Users wind a clockwork timer with this part and read the remaining minutes from it as it runs back. The timer's plastic shaft is 6 mm across, 4.5 over its flat, and ends 11.5 mm above the panel; the flat is 7 mm long and at zero faces up the panel. From zero it winds 252° clockwise for 60 minutes, and 42° the other way it stays on. Winding takes up to 250 N mm, often with wet gloves. A fixed mark on the panel lies to the left, 15.5 mm from the shaft, and a 0.5 mm film covers the panel. One goes on each machine, 20,000 a year.

The scale has to turn with the shaft, so it belongs on the knob: long ticks every 42° for ten minutes, short ones between, 0.3 mm deep and formed in the mould's steel, so no printing can wear off. Bare, the eight long ticks look alike, and zero is easily taken for the stay-on mark beside it, where the machine runs on. So they carry the figures 0 to 60, and ON at the stay-on tick, 2 mm high and 0.3 mm deep. Each reads upright when it comes to the fixed mark on the left, so its width lies along the radius: two figures 1 mm wide and 0.4 mm apart take 2.4 mm of the 2.8 mm of flat face outside the ticks. At 28.5 mm across, the knob just clears the fixed mark. 250 N mm is then about 18 N at the rim, and 48 ribs give wet gloves a hold. It is moulded in ABS and cored from behind to a 1.5 mm wall, which keeps the face from sinking. Inside, a D-shaped socket 6.5 mm deep takes the shaft. Three small ribs opposite the flat are crushed by 0.2 mm and press the shaft against it, so the knob pushes on without a screw and has no play. The shaft's end meets the socket's roof and leaves 1 mm between knob and film.

The model, in CadQuery:

```python
"""Timer knob, as it stands at zero: z = 0 is its open edge, 1.5 mm above the panel, z points out of the panel and y up it."""

from math import cos, radians, sin, tan
import cadquery as cq

DRAFT = 1
KNOB_D = 28
KNOB_H = 11.5
KNOB_WALL = 1.5
KNOB_RIBS = 48
RIB_H = 7.5
SHAFT_D = 6
SHAFT_FLAT = 4.5
CRUSH = 0.2
TIMER_STEP = 42
TIMER_ON, TIMER_TURN = -TIMER_STEP, 6 * TIMER_STEP  # one step back from zero it stays on
# each figure's strokes run from point to point: 0 and 1 at its foot, 2 and 3 halfway, 4 and 5 at its top
STROKES = {
    "0": "01540",
    "1": "15",
    "2": "453201",
    "3": "4532310",
    "4": "42351",
    "5": "542310",
    "6": "540132",
    "O": "01540",
    "N": "0415",
}


def tapered(d, height, draft=DRAFT):
    """Radii and height of a drafted post that is d across at its tip."""
    return d / 2 + height * tan(radians(draft)), d / 2, height


def polar(r, angle):
    """Point at radius r and an angle in degrees."""
    return r * cos(radians(angle)), r * sin(radians(angle))


def figure(text):
    """Upright figures about the origin, 2 mm high and 0.3 deep, each 1 mm wide."""
    marks = cq.Workplane("XY")
    for k, char in enumerate(text):
        x = 1.4 * (k - (len(text) - 1) / 2)
        points = [
            cq.Vector(x + 0.7 * (int(n) % 2 - 0.5), 0.85 * (int(n) // 2 - 1), 0)
            for n in STROKES[char]
        ]
        for start, end in zip(points, points[1:]):
            run = end - start
            plane = cq.Plane((start + end) * 0.5, run, (0, 0, 1))
            marks = marks.union(cq.Workplane(plane).rect(run.Length + 0.3, 0.3).extrude(-0.3))
    return marks


def shaft_bore(grow=0):
    """Section of the shaft bore, grown by an even margin."""
    return (
        cq.Sketch()
        .circle(SHAFT_D / 2 + 0.05 + grow)
        .push([(0, SHAFT_FLAT + grow)])
        .rect(2 * SHAFT_D, SHAFT_D, mode="s")
        .reset()
        .push([polar(SHAFT_D / 2 - CRUSH + 0.4, a) for a in (200, 270, 340)])  # crush ribs hold the shaft to the flat
        .circle(0.4 - grow, mode="s")
        .reset()
        .clean()
    )


index = 180
long_ticks = range(TIMER_ON, TIMER_TURN + 1, TIMER_STEP)
short_ticks = range(TIMER_STEP // 2, TIMER_TURN, TIMER_STEP)

body = cq.Workplane(obj=cq.Solid.makeCone(*tapered(KNOB_D - 1, KNOB_H))).edges(">Z").fillet(1)

rib = cq.Solid.makeCone(*tapered(1.1, RIB_H))
ribs = (
    cq.Workplane("XY")
    .polarArray(KNOB_D / 2 - 0.45, 0, 360, KNOB_RIBS)
    .eachpoint(lambda loc: rib.moved(loc))
)
body = body.union(ribs)
body = body.union(cq.Solid.makeCone(6.5, 5.5, 0.5, cq.Vector(0, 0, KNOB_H)))
body = body.cut(cq.Solid.makeCone(*tapered(KNOB_D - 1 - 2 * KNOB_WALL, KNOB_H - KNOB_WALL)))

hub_l = 6.5
hub = cq.Solid.makeCone(
    *tapered(SHAFT_D + 2.6, hub_l), cq.Vector(0, 0, KNOB_H - KNOB_WALL), cq.Vector(0, 0, -1)
)
body = body.union(hub)

# for a 6 mm flatted shaft
bore = (
    cq.Workplane("XY", origin=(0, 0, KNOB_H - KNOB_WALL))
    .placeSketch(
        shaft_bore(hub_l * tan(radians(0.6))).moved(cq.Location(cq.Vector(0, 0, -hub_l))),
        shaft_bore(),
    )
    .loft()
)
body = body.cut(bore)

# dial: an arc with its ends under the outer long ticks
start, end = index + long_ticks[0], index + long_ticks[-1]
middle = (start + end) / 2
dial = (
    cq.Workplane("XY", origin=(0, 0, KNOB_H))
    .moveTo(*polar(7.4, start))
    .threePointArc(polar(7.4, middle), polar(7.4, end))
    .lineTo(*polar(7.8, end))
    .threePointArc(polar(7.8, middle), polar(7.8, start))
    .close()
    .extrude(-0.3)
)
for ticks, length in ((long_ticks, 2.4), (short_ticks, 1.5)):
    dial = dial.union(
        cq.Workplane("XY", origin=(0, 0, KNOB_H))
        .polarArray(7.3 + length / 2, index + ticks[0], ticks[-1] - ticks[0], len(ticks))
        .rect(length, 0.5)
        .extrude(-0.3)
    )

# figures outside the long ticks, each upright when it stands at the fixed mark
for angle, text in zip(long_ticks, ("ON", "0", "10", "20", "30", "40", "50", "60")):
    dial = dial.union(
        figure(text)
        .translate((*polar(11.2, index), KNOB_H))
        .rotate((0, 0, 0), (0, 0, 1), angle)
    )

result = body.cut(dial)
```
